- Supports one end of a pivot pin on a grapple and keeps the pin from turning or sliding out.
- Datum: pin axis and the outer face of the plate that carries this part.
- Plate: 10 mm thick, with a 40 mm hole. A moving part turns close to its inner face.
- Pin: 31.75 mm, ending 30 mm outside the plate. It has a 9 mm cross hole, 15 mm outside the plate, for an M8 × 60 bolt and lock nut.
- Room: at some pivots a bracket stands 36 mm outside the plate, and a tube's corner passes 46 mm from the axis.
- Load: up to 31 kN across the pin end, reversing.
- It is welded to the plate. Several pivots share one axis and must line up afterwards.
- Eight per grapple: 4,000 a year. Outdoors, greased.

A 10 mm plate alone is a narrow seat for the pin, so the collar lengthens it. With 30 mm outside the plate and a 9 mm spigot inside it, 31 kN spreads over 31.75 × 39 mm, about 25 MPa.

It is turned from S355 heavy tube, 48 mm outside. The spigot is 39.6 mm, a loose fit in the plate's hole, so it places the collar for welding and still lets a dummy bar line it up with its neighbours. It stops 1 mm short of the plate's inner face, clear of the moving part.

Welding pulls the bore, so it is left small and reamed to 32 mm afterwards, in line with the others. That gives the pin 0.25 mm of play. A 9 mm hole is drilled right through at mid-length for the bolt. The 48 mm diameter leaves enough of the 60 mm bolt for its nut. The end edges have 1 mm chamfers.

The model, in CadQuery:

```python
"""Bolt collar."""

import cadquery as cq

EDGE = 1
CUT_PLAY = 0.4
COLLAR_D = 48
COLLAR_L = 30
LUG_HOLE = 40
SPIGOT_L = 9
PIN_HOLE = 32
BOLT_HOLE = 9


def make_collar():
    spigot = cq.Workplane("XY").circle((LUG_HOLE - CUT_PLAY) / 2).extrude(-SPIGOT_L)
    return (
        cq.Workplane("XY")
        .circle(COLLAR_D / 2)
        .extrude(COLLAR_L)
        .union(spigot)
        .faces(">Z")
        .workplane()
        .hole(PIN_HOLE)
        .faces("<Z or >Z")
        .edges()
        .chamfer(EDGE)
    )


bolt = (
    cq.Workplane("XZ", origin=(0, 0, COLLAR_L / 2))
    .circle(BOLT_HOLE / 2)
    .extrude(COLLAR_D, both=True)
)

result = make_collar().cut(bolt)
```
